Four of these per machine, 6,000 a year, carry the wet tools of a floor scrubber on two parallel linkages.

- Each joins two parallel 8 mm pins, 85 mm apart. Datum: the line between the pins.
- At both ends it works inside a steel channel, 70.6 mm wide between its sides.
- Plastic bushes, 10 mm outside, run on the pins. Their 1 mm flanges face the channel's sides.
- The pins run right across, so nothing else may cross near them.
- With new brushes it swings from 13 degrees below horizontal to 15 above; as they wear, it sinks lower.
- Largest pull is 1,000 N along the link, when a tool catches an edge. The tool also pushes sideways in turns.
- It is splashed with detergent all the time and gets no grease.

Constant detergent rules out relying on a coating round the bush seats, so the link is plain stainless 304, laser cut and bent from 3 mm sheet.

Two side plates carry the pull. They stand 68 mm apart over their outer faces. With two 1 mm flanges that makes 70 mm in a 70.6 mm channel.

A web joins the plates so that they resist sideways loads together. It is 45 mm long, stops 20 mm short of each pin's axis and lies 14.5 mm above the pin line, clear of the pins.

The 10 mm bush seats are reamed after bending, because the bends decide whether they line up.

Each plate is 21.5 mm high at the seats. Half of 1,000 N over (21.5 − 10) × 3 = 34.5 mm² is 14.5 MPa. Stiffness and bush support set the sheet, not the pull.

The part in CadQuery (millimetres):

```python
"""Lift link."""

import cadquery as cq

LINK = 85
LINK_HALF = 34
T = 3  # sheet thickness, also the inner bend radius

# folded sheet bridging the two arms
bridge = (
    cq.Workplane("XY", origin=(0, 20, -11))
    .box(2 * LINK_HALF, LINK - 40, 28.5, centered=(True, False, False))
    .edges("|Y and >Z")
    .fillet(2 * T)
)
inside = (
    cq.Workplane("XY", origin=(0, 20, -11))
    .box(2 * (LINK_HALF - T), LINK - 40, 28.5 - T, centered=(True, False, False))
    .edges("|Y and >Z")
    .fillet(T)
)

# side arms with rounded ends
arm = (
    cq.Workplane("YZ", origin=(LINK_HALF - T, 0, 0))
    .center(LINK / 2, -0.25)
    .rect(LINK + 22, 21.5)
    .extrude(T)
    .edges("|X")
    .fillet(10.5)
)

# pin holes through both arms
pins = (
    cq.Workplane("YZ")
    .pushPoints([(0, 0), (LINK, 0)])
    .circle(10 / 2)
    .extrude(50, both=True)
)

result = bridge.cut(inside).union(arm).union(arm.mirror("YZ")).cut(pins)
```
